In a 100 A breaker, the operating lever is a steel fork that swings 30° between two fixed side plates. Please design the pivot that it turns on, one at each plate.

All distances are from the plate's inner face:
- The plate is 1.2 mm thick. Its 2.8 mm hole opens at 90° to 3.6 mm on the outer face, and the moulded case stands only 0.4 mm beyond that face.
- The fork's wall lies from 0.1 to 1.6 mm inward and has a greased 4.1 mm hole.
- Moving links sweep past 1.8 mm inward.

A spring puts up to 72 N on each pivot. If someone forces the lever against a welded contact, a pivot sees at most 1,420 N: 1,000 N from one end of a stop pin, plus half of 840 N on the knob. It must stay tight for 5,000 changeovers. We need 80,000 a year.

The fork needs a hard journal, and there is no room for a nut or a head on either side of the plate. So this is a shouldered stud, riveted into the plate.

The journal is 4 mm in diameter and 1.6 mm long. That carries the fork's wall over its full thickness and stays 0.2 mm clear of the links. A 0.15 mm chamfer leads the fork on. The 2.8 mm tenon leaves a shoulder 0.6 mm wide, which seats on the plate and sets the journal's reach. The tenon's end is spread into the countersink and finishes flush, clear of the case.

The tenon's root is the weakest section. Forced, it sees 1,420 N x 0.85 mm / 2.16 mm³ = 560 MPa if the shoulder gives no help. That calls for 16MnCr5, with its strong core, and for a test.

At 80,000 a year the stud is cold headed, then case-hardened and ground on its journal. The tenon is copper-plated before carburising: it is quenched with the rest and gets the strong core, but no brittle case that would crack as it is spread. The test must also show that it spreads without cracks.

The model, in OpenSCAD:

```openscad
// Yoke stud.

$fn = 96;

SIDE_T = 1.2;
PIN_LEAD = 0.15;
YOKE_X = 8.1;
SIDE_X = 9.7;
STUD_D = 4;
STUD_TENON = 2.8;
RIVET_SINK = 0.4;


// Z from its shoulder, with the tenon spread into the countersink.
module stud_profile(journal, sheet, d = STUD_D, tenon_d = STUD_TENON) {
    r = d / 2;
    neck = tenon_d / 2;
    polygon([
        [0, -journal],
        [r - PIN_LEAD, -journal],
        [r, PIN_LEAD - journal],
        [r, 0],
        [neck, 0],
        [neck, sheet - RIVET_SINK],
        [neck + RIVET_SINK, sheet],
        [0, sheet]
    ]);
}

module yoke_stud() {
    rotate_extrude()
        stud_profile(SIDE_X - YOKE_X, SIDE_T);
}

yoke_stud();
```
